Six rods lift this plate, and a robot's head is screwed on top. Heights are from the rods' pins; −y is the front.
- Top face at 10.5 mm, flat against the head's floor. Keep above 4 mm, clear of the rods.
- Six 8 × 3 mm bearings, flush with the top, 23 mm out and ±20 mm along the long sides (azimuths −90, 30, 150°). Posts of 4 mm hang through; the inner rings must turn freely.
- Three 2.2 × 13 mm screws from below at radius 30 mm, azimuths −30, 90, 210°, reaching 20.7 mm.
- Four 2.2 mm screws from above at (±16.5, ±13), ending at 6 mm, need thread here.
- Joystick pillars press down at (±10, −10) and (±10, 17): 10 N in all.
- A 7.4 × 5.8 mm power socket hangs through at (0, 18.5); its 3.2 mm wide lead needs an anchor nearby.
- Servos carry its weight. 100 a year.

The bearings set the thickness: 3 mm for the ring and 2 mm of plate under it make 5 mm. It is printed flat in PLA, seats upward. Our printed bores come out small, so the seats are milled to 7.96 mm, a light press. Each shoulder is open to 6.2 mm, so it touches only the outer ring.

The edge runs 5 mm outside the bearing centres, which leaves 1 mm of wall. To save weight the middle is cut away forward of y = 8. Two bearers, 7.6 mm wide, stay under the front pillars and run past the front screws into the rim; the rear pillars stand on solid plate.

The heads of the three lower screws are sunk 2.2 mm. The four upper ones form their thread in 1.75 mm holes. A 10 × 8.4 mm window passes the socket, and at the opening's edge a 3.2 mm bar takes a cable tie for the lead.

The part in build123d (millimetres):

```python
"""Platform."""

from functools import cache
from math import cos, hypot, radians, sin
from build123d import *

PAIRS = (-30, 90, 210)  # azimuths of the short faces
SIDES = (-90, 30, 150)  # azimuths of the long faces
POST_X, POST_Y = 20, 23  # the two posts on a long side of the platform
BASE_WALL = 2
M2_CLEAR = 2.4
PILOT_D = 1.75
PLATFORM_FROM, PLATFORM_TO, PLATFORM_R, PLATFORM_CHAMFER = 5.5, 10.5, 5, 0.8
OPENING, OPENING_REAR, BEARER_W = 22, 8, 7.6  # platform and head floor are open in the middle, to spare the servos the weight
BEARING_D = 8
BEARING_W = 3
SEAT_D, SEAT_SHOULDER = BEARING_D - 0.04, 0.9  # a light press; shoulder and head floor keep the ring
HEAD_SCREW_R = 30
HEAD_SCREW_SEAT = 7.7
STICK_SCREWS = [(-10, -10), (10, -10), (-10, 17), (10, 17)]
XH_FRONT = 2.35
XH_BACK = 3.4
WIRE_D = 1.6
TIE_W = 1.8
TIE_T = 0.8
TIE_PLAY = 0.6
TIE_BAR_W, TIE_BAR_T = 2 * WIRE_D, BASE_WALL
HEAD_BOARD_SCREWS = [(x, y) for x in (-16.5, 16.5) for y in (-13, 13)]
POWER_SOCKET_Y = 18
PLUG_WINDOW = (10, 8.4)
DOWN = (Align.CENTER, Align.CENTER, Align.MAX)


def polar(radius, azimuth):
    return radius * cos(radians(azimuth)), radius * sin(radians(azimuth))


def corners(side, pair):
    """A hexagon with three long faces at the apothem side and three short ones at pair."""
    x = (pair - side / 2) / cos(radians(30))
    return [tuple(Vector(s * x, -side).rotate(Axis.Z, a + 90))[:2] for a in SIDES for s in (-1, 1)]


def hexagon(side, pair, radius=0, z=0):
    with BuildSketch() as sketch:
        Polygon(*corners(side, pair), align=None)
        if radius:
            fillet(sketch.vertices(), radius)
    return Pos(0, 0, z) * sketch.sketch


LEGS = [(azimuth, hand) for azimuth in PAIRS for hand in (-1, 1)]
POSTS = [Vector(-hand * POST_X, -POST_Y).rotate(Axis.Z, a + 90 + hand * 60) for a, hand in LEGS]
HEAD_SCREWS = [polar(HEAD_SCREW_R, a) for a in PAIRS]
HEAD_TIE = Pos(-8, OPENING_REAR + TIE_BAR_W / 2, PLATFORM_FROM) * Rot(180, 0, 0) * Rot(0, 0, 90)


def tie_way():
    """The room for a cable tie's strap: down both sides of its bar, and across behind it."""
    with BuildPart() as way:
        Box(TIE_BAR_W + 2 * (TIE_T + TIE_PLAY), TIE_W + TIE_PLAY, PLATFORM_TO - PLATFORM_FROM, align=DOWN)
        Box(TIE_BAR_W, TIE_W + TIE_PLAY, TIE_BAR_T, align=DOWN, mode=Mode.SUBTRACT)
    return way.part


def plug_window():
    with BuildSketch() as sketch:
        with Locations((0, POWER_SOCKET_Y + (XH_BACK - XH_FRONT) / 2)):
            RectangleRounded(*PLUG_WINDOW, 1)
    return sketch.sketch


def head_opening():
    """A bearer runs out from each front pillar of the joystick, under a screw of the head board, into the rim."""
    with BuildSketch() as sketch:
        Polygon(*corners(OPENING, OPENING), align=None)
        with Locations((0, OPENING_REAR)):
            Rectangle(80, 40, align=(Align.CENTER, Align.MIN), mode=Mode.SUBTRACT)
        for pillar, board_screw in zip(STICK_SCREWS[:2], HEAD_BOARD_SCREWS[::2]):
            with BuildLine(mode=Mode.PRIVATE) as middle:
                Line(pillar, 2 * Vector(board_screw) - Vector(pillar))
            SlotArc(middle.wire(), BEARER_W, mode=Mode.SUBTRACT)
        fillet([v for v in sketch.vertices() if hypot(v.X, v.Y) >= OPENING], 2)
    return sketch.sketch


@cache
def make_platform():
    opening, strap = head_opening(), HEAD_TIE * tie_way()
    pair = POSTS[0].dot(Vector(*polar(1, PAIRS[0])))
    with BuildPart() as platform:
        extrude(hexagon(POST_Y + PLATFORM_R, pair + PLATFORM_R, PLATFORM_R, PLATFORM_FROM), PLATFORM_TO - PLATFORM_FROM)
        chamfer(platform.faces().sort_by(Axis.Z)[0].edges(), PLATFORM_CHAMFER)
        # MR83 seats; the shoulders touch the outer rings only
        with Locations(*[(p.X, p.Y, PLATFORM_TO) for p in POSTS]):
            CounterBoreHole(BEARING_D / 2 - SEAT_SHOULDER, SEAT_D / 2, BEARING_W, PLATFORM_TO - PLATFORM_FROM)
            Cone(SEAT_D / 2, SEAT_D / 2 + 0.3, 0.3, align=DOWN, mode=Mode.SUBTRACT)
        with Locations(*[Pos(x, y, PLATFORM_FROM) * Rot(180, 0, 0) for x, y in HEAD_SCREWS]):
            CounterBoreHole(M2_CLEAR / 2 + 0.1, 2.3, HEAD_SCREW_SEAT - PLATFORM_FROM, PLATFORM_TO - PLATFORM_FROM)
        # the head board's screws pass through the head floor and form their thread here
        with Locations(*[(x, y, PLATFORM_TO) for x, y in HEAD_BOARD_SCREWS]):
            Cylinder(PILOT_D / 2, PLATFORM_TO, align=DOWN, mode=Mode.SUBTRACT)
        extrude(plug_window(), PLATFORM_TO, mode=Mode.SUBTRACT)
        extrude(opening, PLATFORM_TO, dir=(0, 0, 1), mode=Mode.SUBTRACT)
        # tie bar of the head lead, at the edge of the opening
        add(strap, mode=Mode.SUBTRACT)
    return platform.part


result = make_platform()
```
